Two of these members tie the legs of an optical table's frame together along its length, so 600 are needed a year. Each joins two upright mild steel tubes, 180 mm across with axes 1,036 mm apart, and the back one carries 6 mm air hoses on its underside in clips with M3 screws: one hose runs along the centreline, with clips 258 mm either side of the middle and screws 11 mm beside the hose, and another crosses 403 mm from the middle, with its screw 11 mm nearer the middle. Installers may sling the 120 kg frame by both members, which puts 120 x 9.81 / 2 = 590 N at the middle of each, and in use the frame stands in a clean, dry laboratory.

Box tube resists both bending and twist, and needs only sawing, coping, drilling and tapping before it is welded. S235 suits the legs it joins.

The section is 70 x 40 mm with a 3 mm wall, set upright, which makes it about 2.4 times as stiff against vertical load as the same tube laid flat. The 70 mm height also gives each weld a long grip on the leg. Slung by the middle, it sees 590 x 856 / 4 / 9,900 = 13 MPa at the vent hole, so lifting does not decide the size. But the frame must not be lifted that way, as it would turn over end for end: its centre of mass lies about 340 mm above the floor, and the tops of these members only 204 mm. So it is lifted by four slings 30 mm wide, choked round the members 360 mm either side of the middle and hung upright from a spreader frame. On the back member about 50 mm is free there between the hoses and their clips. Each sling carries 120 x 9.81 / 4 = 294 N, 68 mm from the leg, which puts only 294 x 68 / 9,900 = 2 MPa in the member. "Sling here" labels, stuck on the outer faces after powder coating, mark the four places.

Each end is coped to a 90 mm radius and fits the round leg closely. The length on the centreline is 1,036 - 180 = 856 mm.

Three M3 holes in the lower wall take the hose clips; 3 mm of steel gives them 6 turns. The front brace has them too, so that one part serves both places. A 5 mm hole at the middle lets heated air out during welding and powder coating.

The model, in OpenSCAD:

```openscad
// Long brace.

$fn = 96;

LEG_X = 518;
LEG_D = 180;
BRACE_W = 40;
BRACE_H = 70;
BRACE_WALL = 3;
BRACE_R = 6;
CLIP_FROM_LEG = 260;
CLIP_REACH = 11;
CLIP_SCREW = 3;
VENT_D = 5;
CROSSING_X = LEG_X - 115;  // a hose crosses under the back brace here
eps = 0.01;

clip_holes = [
    for (side = [-1, 1]) [side * (LEG_X - CLIP_FROM_LEG), CLIP_REACH],
    [CLIP_REACH - CROSSING_X, 0]
];

module rod(d, low, high) {
    translate([0, 0, low])
        cylinder(d = d, h = high - low);
}

module rounded_rectangle(w, h, r) {
    offset(r = r)
        square([w - 2 * r, h - 2 * r], center = true);
}

// Labels on the outer face (-Y) mark the places of the slings, 360 either side of the middle.
difference() {
    rotate([90, 0, 90])
        linear_extrude(height = 2 * LEG_X, center = true)
            translate([0, BRACE_H / 2])
                difference() {
                    rounded_rectangle(BRACE_W, BRACE_H, BRACE_R);
                    rounded_rectangle(BRACE_W - 2 * BRACE_WALL, BRACE_H - 2 * BRACE_WALL, BRACE_R - BRACE_WALL);
                }
    for (side = [-1, 1])
        translate([side * LEG_X, 0, 0])
            rod(LEG_D, -eps, BRACE_H + eps, $fn = 360);
    for (p = clip_holes)
        translate(p)
            rod(CLIP_SCREW, -eps, BRACE_WALL + eps);
    rod(VENT_D, -eps, BRACE_WALL + eps);
}
```
